- Pushes a small upright board forward, so that two rubber seals on its front stay squeezed against a housing wall.
- Datum: the middle of the board's lower edge. The board is 26.6 mm long and 6.4 mm high.
- Behind it, 2.0 mm from its rear face, stands a fixed steel plate 13.6 mm wide, flat between heights 0.2 and 2.9 mm. The spring is welded there.
- On the board's rear face a connector begins at height 3.4 mm. The microphones are centred 10.5 mm to each side; stay within 8.7 mm of the middle to clear them.
- Push: about 5 N in all (an estimate from the seals), equal on both sides, held for years.
- The plate closes its last 0.7 mm onto the board at assembly.
- 200,000 a year.

Two seals want two equal pushes, so I use a symmetrical leaf: a flat 3 mm root on the plate and an arm to each side, ending in flat tips that don't dig into the board. It is blanked and formed from 301 spring steel, 0.25 mm thick.

The leaf is 2.6 mm wide, which fits the plate's flat and stays below the connector. Its arms rise at 17° and span 16.7 mm overall, as near to the microphones as their bodies allow. The bends have a 1 mm inside radius, four times the thickness, to spare the hard strip.

Each arm works over about 6 mm, so its stiffness is 3 × 193,000 × 0.0034 / 6.1³ ≈ 8.6 N/mm. For 2.5 N the arms are bent 0.3 mm further than the seated shape drawn here. The root then sees about 560 MPa, which this temper should hold.

CAD program (OpenSCAD, mm):

```openscad
// Microphone spring. Its root lies on z = 0, the plate's face; two arms rise to flat tips.
//
// z points forward to the board and y up; y = 0 is 1.6 mm above the board's lower edge.

$fn = 96;

BOARD_T = 0.8;
MIC_BOARD_Y = -18.7;
ADAPTER_Y = [-15.9, -11.2];
SPRING_T = 0.25;
SPRING_W = 2.6;
SPRING_R = 1.0;
SPRING_ROOT = 3.0;
SPRING_ANGLE = 17;
SPRING_TIP = 0.8;

mid_r = SPRING_R + SPRING_T / 2;
rise = ADAPTER_Y[0] - MIC_BOARD_Y - BOARD_T - SPRING_T;

// The straight length of an arm that just reaches the microphone board.
spring_arm = (rise - 2 * mid_r * (1 - cos(SPRING_ANGLE))) / sin(SPRING_ANGLE);

// Centres of the two bends.
knee = [SPRING_ROOT / 2, SPRING_T + SPRING_R];
heel = [
    knee.x + 2 * mid_r * sin(SPRING_ANGLE) + spring_arm * cos(SPRING_ANGLE),
    rise - SPRING_R
];

function arc(centre, r, from, to) =
    let (steps = ceil($fn * abs(to - from) / 360))
    [for (i = [0:steps])
        let (a = from + (to - from) * i / steps)
        centre + r * [cos(a), sin(a)]];

module half_profile() {
    polygon(concat(
        // Lower face, from the root to the tip
        [[0, 0]],
        arc(knee, SPRING_R + SPRING_T, -90, -90 + SPRING_ANGLE),
        arc(heel, SPRING_R, 90 + SPRING_ANGLE, 90),
        [heel + [SPRING_TIP, SPRING_R]],
        // Upper face, back to the root
        [heel + [SPRING_TIP, SPRING_R + SPRING_T]],
        arc(heel, SPRING_R + SPRING_T, 90, 90 + SPRING_ANGLE),
        arc(knee, SPRING_R, -90 + SPRING_ANGLE, -90),
        [[0, SPRING_T]]
    ));
}

module spring() {
    rotate([90, 0, 0])
        linear_extrude(height = SPRING_W, center = true)
            union() {
                half_profile();
                mirror([1, 0]) half_profile();
            }
}

spring();
```
